Fitters need a threaded connection on top of a turbine's inlet pipe, for a pressure gauge or an air vent. When neither is fitted, a plug closes it.

- The pipe is horizontal, of weldable steel, 312.7 mm outside with a 6.35 mm wall. A 50.2 mm hole is bored vertically through its crown for the socket.
- Gauge and vent have G1/2 threads. The plug is R1/2, 10 mm long, and is sunk 8 mm below the mouth.
- The water should pass the hole with little disturbance.
- Pressure is 0.6 bar in normal running and 1.5 bar at proof test. The larger load is a spanner on the thread.
- River water inside, a damp hut outside.
- One goes on each of 100 turbines a year.

A plain tube welded onto the curved pipe would need a saddle cut. With a round hole already bored through the crown, I use a turned foot instead, 50 mm across and 7 mm thick. It fills the 6.35 mm wall and leaves only about a millimetre of step to the curved bore. The weld runs round the foot, 5 mm outside the 40 mm body, and a 4.5 mm radius joins foot and body.

The socket is turned from S235 bar, since every surface is round about one axis and the steel welds to the pipe. It's 70 mm long.

A 19.05 mm hole runs right through. That is also the tapping size for G1/2, so one drilling serves both. The thread is 22 mm deep, which is long enough for the plug's 10 mm even 8 mm down. The plug won't get that far, though: its thread tapers 1 in 16 and reaches full size about 8 mm from its small end, so it wedges in the mouth of this parallel thread with its top about flush. That misses the 8 mm sink. The socket can stay as it is, but the plug must be taped and left tight at the mouth; forced deeper, it has nothing more to wedge on and may leak. About 9.5 mm of steel remains round it against the spanner; the water pushes on the plug with only 0.15 × 345 = 52 N.

CAD program (OpenSCAD, mm):

```openscad
// Gauge socket. The blend to the pipe is turned on its foot

$fn = 96;

SOCKET_D = 40;
SOCKET_BORE = 19.05;
SOCKET_LENGTH = 70;
SOCKET_FOOT_D = 50;
SOCKET_FOOT = 7;
SOCKET_BLEND = 4.5;
G_HALF = 20.955;
SOCKET_THREAD = 22;
CHAMFER = 1;

length = SOCKET_LENGTH;

thread_end = length - SOCKET_THREAD;

// Hollow quarter arc from the top of the foot up to the socket's wall
blend = [
    for (i = [0 : $fn / 4])
        let (a = 270 - 360 * i / $fn)
        [SOCKET_D / 2 + SOCKET_BLEND * (1 + cos(a)),
         SOCKET_FOOT + SOCKET_BLEND * (1 + sin(a))]
];

module socket() {
    rotate_extrude()
        polygon(concat(
            [
                [SOCKET_BORE / 2, 0],
                [SOCKET_FOOT_D / 2, 0],
                [SOCKET_FOOT_D / 2, SOCKET_FOOT]
            ],
            blend,
            [
                [SOCKET_D / 2, length - CHAMFER],
                [SOCKET_D / 2 - CHAMFER, length],
                [G_HALF / 2 + CHAMFER, length],
                [G_HALF / 2, length - CHAMFER],
                [G_HALF / 2, thread_end],
                [SOCKET_BORE / 2, thread_end]
            ]
        ));
}

socket();
```
